On the back of a servo motor, a frameless resolver needs a holder that can be turned to set its zero and then locked.

Datum: floor of the pilot in the motor's back, outward positive.
- Pilot: 54 mm across, 2 mm deep, corner radius 0.4 mm.
- Three bought clamps on radius 30.5 mm. Each stands on a face at 1.5 mm with a heel 1.5 mm high; its head, 10 mm across, must press on the holder.
- Resolver stator: 45.95 mm across, 10 mm long, sharp edged, glued in from behind with its front face at 6 mm. Its coils stand 2 mm out at each end, within a 40 mm circle.
- Terminal block: 14 mm wide at 70°, from 16 mm outward, reaching a 50 mm circle; it keys the stator.
- The holder stays bare, under the arm's cover, and ends within 35 mm.
- 3,000 a year.

To turn about the shaft and stay centred, the holder is a round can with a flange in the pilot. It is turned from stainless 304 tube, which needs no coating on its fits, and slotted afterwards.

- The flange is 53.95 mm across, 0.05 mm free. Its 0.6 mm chamfer clears the pilot's corner.
- The flange is 3.15 mm thick. The clamps' heads would come down at 1.5 + 1.5 = 3.0 mm, so they bear on it with 0.15 mm to spare.
- The body is 50 mm across, which leaves 0.5 mm beside each clamp head, and 2 mm thick round the 46 mm bore.
- A lip of 42 mm bore stops the stator at 6 mm and clears its coils. An undercut of 46.6 mm lets the sharp edge reach the shoulder.
- A 14.2 mm slot, open at the back from 16 mm, holds the terminal block and so keys the stator.
- The can ends at 27.5 mm, within the 35 mm allowed.

CAD program (build123d, mm):

```python
"""Resolver can. The floor of the pilot is at z = 120, and outward is +z."""

from build123d import *

STOCK = 0.5
LEAD_IN = 0.5
BACK = 122
CLAMP_SEAT = BACK - STOCK
SMALL_PILOT_PLAY = 0.05
SEAT_CHAMFER = 0.6
CAN_D, CAN_END = 50, 147.5
CAN_FLANGE_D, CAN_SUNK, CAN_BORE, CAN_LIP_D = 54, 2, 46, 42
CAN_UNDERCUT = (46.6, 1)  # lets the stator's sharp edge reach its shoulder
CAN_AT = BACK - CAN_SUNK
RESOLVER_AT = 126
RESOLVER_L = 10
BLOCK_ANGLE, BLOCK_W = 70, 14
CLAMP_HEEL = (6, 1.5)
CLAMP_BITE = 0.15  # the can's flange stands so much higher than the heel, so that the head bears on it
CAN_FLANGE_T = CLAMP_SEAT + CLAMP_HEEL[1] + CLAMP_BITE - CAN_AT


def half_section(points):
    """The half section of a turned shape, from (radius, station) corners."""
    with BuildSketch(Plane.XZ) as section:
        with BuildLine():
            Polyline(*points, close=True)
        make_face()
    return section.sketch


def ring(bore, outside, start, end):
    return half_section([(bore / 2, start), (outside / 2, start), (outside / 2, end), (bore / 2, end)])


CAN_FLANGE_R = (CAN_FLANGE_D - SMALL_PILOT_PLAY) / 2
CAN_OUTSIDE = [(CAN_D / 2 - 0.4, CAN_END), (CAN_D / 2, CAN_END - 0.4), (CAN_D / 2, CAN_AT + CAN_FLANGE_T), (CAN_FLANGE_R, CAN_AT + CAN_FLANGE_T), (CAN_FLANGE_R, CAN_AT + SEAT_CHAMFER), (CAN_FLANGE_R - SEAT_CHAMFER, CAN_AT)]
CAN_INSIDE = [(CAN_BORE / 2 + LEAD_IN, CAN_END), (CAN_BORE / 2, CAN_END - LEAD_IN), (CAN_BORE / 2, RESOLVER_AT), (CAN_LIP_D / 2, RESOLVER_AT), (CAN_LIP_D / 2, CAN_AT)]
BLOCK_AT = RESOLVER_AT + RESOLVER_L

with BuildPart() as can:
    revolve(half_section([*CAN_OUTSIDE, *CAN_INSIDE[::-1]]), Axis.Z)
    revolve(ring(CAN_LIP_D, CAN_UNDERCUT[0], RESOLVER_AT, RESOLVER_AT + CAN_UNDERCUT[1]), Axis.Z, mode=Mode.SUBTRACT)
    with Locations(Location((0, 0, BLOCK_AT), (0, 0, BLOCK_ANGLE))):  # the terminal block lies in this slot and keys the stator
        Box(CAN_D, BLOCK_W + 0.2, CAN_END - BLOCK_AT, align=(Align.MIN, Align.CENTER, Align.MIN), mode=Mode.SUBTRACT)

result = can.part
```
